Small driven wheels under a toy robot need tyres that grip smooth indoor floors and stay on without glue. The rim is 20 mm across and 6 mm wide, with a ridge round its middle that is 0.5 mm high, 1.8 mm wide at its foot and 0.8 mm at its crest; the wheel should roll on a diameter of about 25 mm. Beside the rim there is 0.7 mm to the gearbox on one side and 0.8 mm to the boot on the other. Each tyre carries about 0.7 N, and should slip rather than hold when the motor is overloaded. A robot has four, so 400,000 are made a year.

Grip and a hold without glue both ask for something soft and elastic. TPE gives both, and it moulds in the short cycles that 400,000 a year call for.

The bore is 19.5 mm, 2.5% under the rim, so the tyre sits stretched and can't creep easily. A groove 0.6 mm deep takes the rim's ridge and keeps the tyre from walking off sideways in a turn. It is 0.1 mm deeper than the ridge, so the tyre rests on the rim, not on the crest.

The groove is an undercut in the mould, but at 0.6 mm on a radius of 9.75 mm the tyre need stretch only 6% to strip off the core, so the core can be solid.

Outside it is 25 mm when free, and a little more on the rim. It is as wide as the rim, 6 mm, which keeps the gaps beside it. The edges of the tread are rounded by 0.8 mm. The mould parts round the middle of the tread.

CAD program (FreeCAD, mm):

```python
"""Tyre."""

import math
import FreeCAD as App
import Part
from FreeCAD import Vector

WHEEL_D = 25
WHEEL_W = 6
RIM_D = 20
TYRE_STRETCH = 0.025
FILLET_R = 0.8


def make_tyre():
    half, r = WHEEL_W / 2, RIM_D / 2 * (1 - TYRE_STRETCH)
    outer = WHEEL_D / 2
    x, z = outer - FILLET_R, half - FILLET_R  # centres of the corner arcs
    d = FILLET_R * math.sqrt(0.5)

    inside = Part.makePolygon([Vector(px, 0, pz) for px, pz in (
        (x, half), (r, half), (r, 1), (r + 0.6, 0.4),
        (r + 0.6, -0.4), (r, -1), (r, -half), (x, -half))])
    lower = Part.Arc(Vector(x, 0, -half), Vector(x + d, 0, -z - d), Vector(outer, 0, -z))
    tread = Part.LineSegment(Vector(outer, 0, -z), Vector(outer, 0, z))
    upper = Part.Arc(Vector(outer, 0, z), Vector(x + d, 0, z + d), Vector(x, 0, half))

    section = Part.Wire(inside.Edges + [lower.toShape(), tread.toShape(), upper.toShape()])
    return Part.Face(section).revolve(Vector(0, 0, 0), Vector(0, 0, 1), 360)


result = make_tyre()
Part.show(result)
```
